A pool robot is lifted by the front edge of its roof. We need the liner that gives the fingers a smooth space under that edge and closes it off from the hull, where the pump holds about 3 kPa of suction. The roof panel carries the lifting load.

Datum: the centreline, level with the ends of two panel bosses for 2.9 mm screws, which stand at 63 mm to each side. A cross rib 2.5 mm thick lies 10 mm behind the bosses, its lower edge 4 mm below them. The panel's own wall closes the space 23 mm behind; its draft leans it away by 0.7° toward its foot. In front, the panel's rim ends on a slope from 37 mm ahead and 29 below to 15 ahead and 3 below, then up, leaning back by 3°. At the centreline the roof's inner face lies about 12 mm above the datum at the bosses. It falls forward to about 3 mm above at the rim, and from just ahead of the cross rib it falls back to about 8 mm below at the rear wall.

Leave a space 75 mm wide and 25 mm deep under the rib. Cables pass 42 mm below the datum. Gaps to the panel should be 0.2 mm at most, except round the rib. Pool water and sun; 30,000 a year.

The liner carries fingers and suction, not the robot. Over a floor of roughly 59 x 84 mm, 3 kPa makes about 15 N, so a 2.2 mm ABS wall is enough. It is injection moulded.

The piece is an open trough. The panel closes the rear end and the hand enters at the front, so it needs no end walls and leaves the mould easily. Its floor is 84 mm wide between the sides, with 7 mm corners that suit the hand. It falls by about 8 mm toward the rear, which leaves 31 mm under the cross rib. The sides flare upward and so serve as draft.

The upper edges follow the roof's inner face with a 0.15 mm gap, and the front edge follows the rim in the same way. That keeps leakage past the filter small. The rear end leans by 0.7° with the panel's wall and stays 0.15 mm in front of it, which makes the liner 0.4 mm longer at the floor than at the top. Cut square, it would leave a gap that grows to about 0.5 mm at the floor, against the 0.2 mm allowed. Notches 3.6 mm wide at the bottom let the 2.5 mm rib through the side walls. An ear on each side, 2.5 mm thick with a 3.3 mm hole, meets each boss and is screwed from below.

The model, in CadQuery:

```python
"""Handle pocket, in the robot's coordinates: the nose points to -x, z is up, and the brief's datum lies at x = -80, z = 222."""

from math import atan2, cos, hypot, radians, tan
import cadquery as cq

WALL = 2.5
SHUT = 0.15  # the gap behind a seam, where the pump could draw water past the filter
DRAFT = 0.7
SIDES = (-1, 1)
SMALL_CLEAR = 3.3
HULL = [
    (110, -158.6, 1, 143.8, 143.6, 18, 14, 158.2),
    (130, -155, 1.2, 143.5, 143, 18, 16, 157.2),
    (149, -148, 1.5, 143.1, 141, 18, 19, 156.2),
    (166, -140.5, 1.9, 142.4, 136.8, 18, 22, 155.3),
    (182, -132, 2.4, 141.2, 134, 18.5, 24, 154.4),
    (196, -123, 3.2, 139.5, 132.6, 19.5, 25, 153.6),
    (210, -112, 4.4, 137.3, 131.5, 21.5, 25, 152.8),
    (224, -99, 5.4, 135, 130.5, 24, 25, 152),
    (242, -79, 6, 132, 129.3, 25, 25, 151),
]
ROOF = [
    (-130, 220.5, 12, 7, 53),
    (-80, 222, 15, 7, 53.5),
    (-52, 221, 13, 7, 55.5),
    (-22, 218.5, 8.3, 7, 60),
    (27, 210, 1.5, 7, 66),
    (79, 191.3, 0, 4.6, 67),
    (119, 164, 0, 4, 67),
    (148, 134, 0, 4, 67),
    (170, 105, 0, 4, 67),
]
CROWN = [(0, 1), (35, 0.92), (62, 0.72), (80, 0.48), (100, 0.16), (118, 0.02), (134, 0), (150, 0)]  # y, share of the crown
TROUGH_FRONT = -72
TROUGH_CORNER = 7
BEZEL, BEZEL_END = 6.5, -97
BEAM_X = -70
BEAM_Z = 218
POCKET_SCREWS = [(-80, s * 63) for s in SIDES]
CHUTE = [(-126, 196.8), (-101, 191), (-79, 187.1), (-57, 186.2)]  # floor of the handle pocket: x, z


def slope(angle):
    return tan(radians(angle))


def outline(corners, grow=0):
    """A wire through (x, y, corner radius) points that run anticlockwise, grown outward by grow."""
    points = [cq.Vector(c[0], c[1], 0) for c in corners]
    bends = []
    for k, corner in enumerate(corners):
        come = (points[k] - points[k - 1]).normalized()
        go = (points[(k + 1) % len(points)] - points[k]).normalized()
        turn = atan2(come.cross(go).z, come.dot(go))
        out = cq.Vector(come.y + go.y, -come.x - go.x, 0).normalized()
        tip = points[k] + out * (grow / cos(turn / 2))
        if len(corner) < 3 or not corner[2]:
            bends.append([tip])
            continue
        hand = 1 if turn > 0 else -1
        r = max(corner[2] + hand * grow, 0.3)
        run = r * tan(abs(turn) / 2)
        bends.append([tip - come * run, tip - out * (hand * r * (1 / cos(turn / 2) - 1)), tip + go * run])
    edges = []
    for bend, after in zip(bends, bends[1:] + bends[:1]):
        if len(bend) == 3:
            edges.append(cq.Edge.makeThreePointArc(*bend))
        edges.append(cq.Edge.makeLine(bend[-1], after[0]))
    return cq.Wire.assembleEdges(edges)


def rect(x0, x1, y0, y1):
    (x0, x1), (y0, y1) = sorted((x0, x1)), sorted((y0, y1))
    return [(x0, y0), (x1, y0), (x1, y1), (x0, y1)]


def both_sides(half):
    """A whole outline from its +y half, which is listed from nose to tail."""
    return [(x, -y, r) for x, y, r in half] + [c for c in reversed(half) if c[1]]


def between(wires, heights):
    return cq.Solid.makeLoft([w.moved(cq.Location((0, 0, h))) for w, h in zip(wires, heights)], True)


def pad(corners, z0, z1, draft):
    """An outline drawn out from z0 to z1; it narrows toward z1 by its draft."""
    return between([outline(corners), outline(corners, -abs(z1 - z0) * slope(draft))], (z0, z1))


def smooth(rows, at, column):
    """A column of a table, on a smooth curve through its rows."""
    k = max(0, min(len(rows) - 2, sum(r[0] <= at for r in rows) - 1))
    rates = [(b[column] - a[column]) / (b[0] - a[0]) for a, b in zip(rows, rows[1:])]
    steps = [b[0] - a[0] for a, b in zip(rows, rows[1:])]
    leans = [rates[0], *((p * j + q * i) / (i + j) for p, q, i, j in zip(rates, rates[1:], steps, steps[1:])), rates[-1]]
    t, h = (at - rows[k][0]) / steps[k], steps[k]
    return (1 - t) ** 2 * ((1 + 2 * t) * rows[k][column] + t * h * leans[k]) + t * t * ((3 - 2 * t) * rows[k + 1][column] + (t - 1) * h * leans[k + 1])


def lean(rows, at, column):
    return smooth(rows, at + 0.5, column) - smooth(rows, at - 0.5, column)


ROOF_STATIONS = range(ROOF[0][0], ROOF[-1][0] + 1, 25)


def roof_z(x, inset=0):
    return smooth(ROOF, x, 1) - inset * hypot(1, lean(ROOF, x, 1))


def hull(inset):
    sections = []
    for z, nose, bow, fore, aft, r_fore, r_aft, tail in HULL:
        nose += inset * hypot(1, lean(HULL, z, 1))
        fore, aft, tail = fore - inset, aft - inset, tail - inset
        corner = nose + bow * (fore / 110) ** 2
        plan = (
            cq.Workplane("XY", origin=(0, 0, z))
            .moveTo(corner, fore)
            .threePointArc((nose, 0), (corner, -fore))
            .lineTo(tail, -aft)
            .lineTo(tail, aft)
            .close()
            .val()
        )
        plan = plan.fillet2D(r_fore - inset, [v for v in plan.Vertices() if v.X < 0])
        plan = plan.fillet2D(r_aft - inset, [v for v in plan.Vertices() if v.X > tail - 1])
        sections.append(plan)
    return cq.Solid.makeLoft(sections)


def under_roof(inset):
    """All that lies under the crowned roof."""
    across = [(-y, share) for y, share in reversed(CROWN[1:])] + CROWN
    sections = []
    for x in ROOF_STATIONS:
        line = [cq.Vector(x, y, roof_z(x, inset) + share * smooth(ROOF, x, 2)) for y, share in across]
        feet = [line[-1], cq.Vector(x, line[-1].y, 80), cq.Vector(x, line[0].y, 80), line[0]]
        crown = cq.Edge.makeSpline(line, parameters=[y for y, _ in across])
        sections.append(cq.Wire.assembleEdges([crown, *(cq.Edge.makeLine(a, b) for a, b in zip(feet, feet[1:]))]))
    return cq.Solid.makeLoft(sections)


def trough(inset):
    """The hollow down the middle of the roof, behind the handle."""
    sections = []
    for x in ROOF_STATIONS[1:]:
        floor, half = roof_z(x, smooth(ROOF, x, 3) + inset), smooth(ROOF, x, 4) + inset * 0.6
        points = [(x, -half, floor), (x, half, floor), (x, half + 20, floor + 40), (x, -half - 20, floor + 40)]
        sections.append(cq.Wire.makePolygon([cq.Vector(*p) for p in points], close=True))
    ends = [
        both_sides([(TROUGH_FRONT + back, y, TROUGH_CORNER), (TROUGH_FRONT + back + 100, y + 45, 0), (260, y + 45, 0)])
        for back, y in ((28, 43), (-2, 61))
    ]
    return cq.Workplane(obj=cq.Solid.makeLoft(sections)).intersect(
        between([outline(end, inset) for end in ends], (200, 240))
    )


def top_body(inset):
    return cq.Workplane(obj=hull(inset)).intersect(under_roof(inset)).cut(trough(inset))


POCKET_EAR_Z = 222
REAR_END = cq.Plane(origin=(CHUTE[-1][0], 0, 216), xDir=(0, 1, 0), normal=(1, 0, slope(DRAFT)))  # through the top of the rear end; it leans with the panel's wall, SHUT in front of it


def bezel_room(grow=0):
    """Behind the nose, as deep as the handle opening's black rim reaches."""
    return cq.Workplane(obj=pad(rect(-140, BEZEL_END + grow, -70, 70), 180, 240, -3)).cut(hull(BEZEL + grow))


def chute_section(floor):
    return [(-42, floor, 7), (42, floor, 7), (55.5, 245), (-55.5, 245)]


def chute(inset):
    """The room in the handle pocket, with its wall so far outward."""
    floor = [*CHUTE[:-1], (CHUTE[-1][0] + 1, CHUTE[-1][1])]  # it runs on a little, to be cut at REAR_END
    return cq.Solid.makeLoft(
        [outline(chute_section(z), inset).moved(cq.Location(cq.Plane.named("YZ", (x, 0, 0)))) for x, z in floor]
    )


def beam_notch():
    """Where the top panel's beam crosses the pocket's walls."""
    return pad(rect(BEAM_X - 1.8, BEAM_X + 1.8, -70, 70), BEAM_Z - 0.4, 245, -3)


ears = (
    cq.Workplane("XY", origin=(0, 0, POCKET_EAR_Z - WALL))
    .pushPoints([(x, y * (0.75 + 1.08) / 2) for x, y in POCKET_SCREWS])
    .rect(10, 63 * (1.08 - 0.75))
    .extrude(WALL)
    .edges("|Z")
    .fillet(3)
)
screw_holes = (
    cq.Workplane("XY", origin=(0, 0, POCKET_EAR_Z - WALL))
    .pushPoints(POCKET_SCREWS)
    .circle(SMALL_CLEAR / 2)
    .extrude(WALL)
)

tray = cq.Workplane(obj=chute(2.2)).union(ears)
for x, y in POCKET_SCREWS:
    tray = tray.union(
        between(
            [outline(rect(x - half, x + half, y * 0.75, y * share)) for half, share in ((6.2, 0.865), (6.6, 0.86))],
            (POCKET_EAR_Z - WALL, 240),
        )
    )
tray = (
    tray.cut(chute(0))
    .intersect(top_body(WALL + SHUT))
    .cut(bezel_room(SHUT))
    .cut(cq.Workplane(REAR_END).rect(120, 120).extrude(5))
    .cut(beam_notch())
    .cut(screw_holes)
)

result = tray
```
